- In a robot's hand, this link carries a small servo's push to the root of a finger and curls it.
- Datum: the pin on the servo's arm. The finger's pin lies 51.2 mm from it, parallel.
- Both pins are shoulder screws of 3 mm diameter with 1.8 mm between head and seat, and 5 mm heads.
- The link swings in a slot 2.7 mm wide in the palm.
- Load: 60 N of push, from 0.4 N m on a 7 mm arm that stands square to the link. When the fist closes round a handle, the arm ends about 8° short of line with the link, and the same torque can push 420 N. The load may reverse as the finger opens.
- Slow, frequent movement; dry, no lubrication planned.
- 80 are needed each year.

A thin strut in compression fails by buckling, so I check that first. The pins' shoulders leave 1.8 mm, and I use 1.5 mm sheet for free movement. At 3 mm wide and 51.2 mm between pins, the flat way in aluminium 6061-T6 would buckle at π² × 69,000 × 0.84 / 51.2² = about 220 N. That is more than three times the 60 N, but only about half of the 420 N in a closed fist. So the link is of steel, S355, which buckles at π² × 210,000 × 0.84 / 51.2² = about 660 N, 1.6 times the 420 N.

The ends are round eyes of 5.6 mm with 3.1 mm holes. Beside each hole 1.25 mm remains on either side, so a reversed 60 N gives 16 MPa, and even 420 N only 112 MPa.

The link is straight, so it has no bend to flex. It is cut by laser from S355 sheet; the holes are drilled afterwards, because the pins turn in them, and tumbling takes off the burrs. Zinc plating comes last, against rust; it takes about 0.02 mm of the holes' 0.1 mm play, and will wear off where the pins turn.

One caution: if the finger is blocked while the servo's arm comes into line with the link, the push rises well above 60 N: at the end of the arm's travel to 0.4 N m / (7 mm × sin 7.8°) = about 420 N. In 6061-T6 the link would bow until it rubbed on the slot's wall; in steel it stays below its buckling load. That case still needs a test.

The model, in FreeCAD:

```python
"""Long rod."""

import math
import FreeCAD as App
import Part
from FreeCAD import Vector

FINGERS = {"thumb": (51, -28, 66, 1, 24), "index": (36, -89, 9, 1, 24), "middle": (15, -96, 0, -1, 52), "ring": (-10, -92, -8, 1, 52),
           "little": (-31, -80, -15, -1, 24)}  # knuckle x, z, splay, side of its rod, distance from the knuckle back to the servo's axis
LINK_T = 1.5  # steel sheet S355, zinc-plated: aluminium would buckle in a closed fist
CRANK = 7  # the rod's pin lies this far behind and back of the knuckle
ARM_R = 7
ARM_START = 210
EYE_R = 2.8
LINK_SCREW = (3, 2, 2.5, 5, 1.4)
LINK_HOLE = LINK_SCREW[0] + 0.1


def link(path):
    """A flat strip with an eye at either end, drawn along x and then turned onto the path."""
    start, end = [Vector(x, y, 0) for x, y in path]
    way = end - start
    length = way.Length
    half = 3 / 2
    neck = math.sqrt(EYE_R ** 2 - half ** 2)  # from an eye's centre to where the strip's sides meet it

    a, b = Vector(neck, half, 0), Vector(neck, -half, 0)
    c, d = Vector(length - neck, -half, 0), Vector(length - neck, half, 0)
    outline = Part.Wire([
        Part.Arc(a, Vector(-EYE_R, 0, 0), b).toShape(),
        Part.LineSegment(b, c).toShape(),
        Part.Arc(c, Vector(length + EYE_R, 0, 0), d).toShape(),
        Part.LineSegment(d, a).toShape(),
    ])
    strip = Part.Face(outline).extrude(Vector(0, 0, LINK_T))
    for x in (0, length):
        strip = strip.cut(Part.makeCylinder(LINK_HOLE / 2, LINK_T + 2, Vector(x, 0, -1)))

    angle = math.degrees(math.atan2(way.y, way.x))
    placement = App.Placement(start, App.Rotation(Vector(0, 0, 1), angle))
    return strip.transformed(placement.toMatrix())


def arm_pin(rod):
    """Where the servo's arm holds the rod of an open finger."""
    return ARM_R * math.cos(math.radians(ARM_START)) - rod, ARM_R * math.sin(math.radians(ARM_START))


name = "middle"

x, y = arm_pin(FINGERS[name][4])

result = link([(0, 0), (-CRANK - x, -CRANK - y)])
Part.show(result)
```
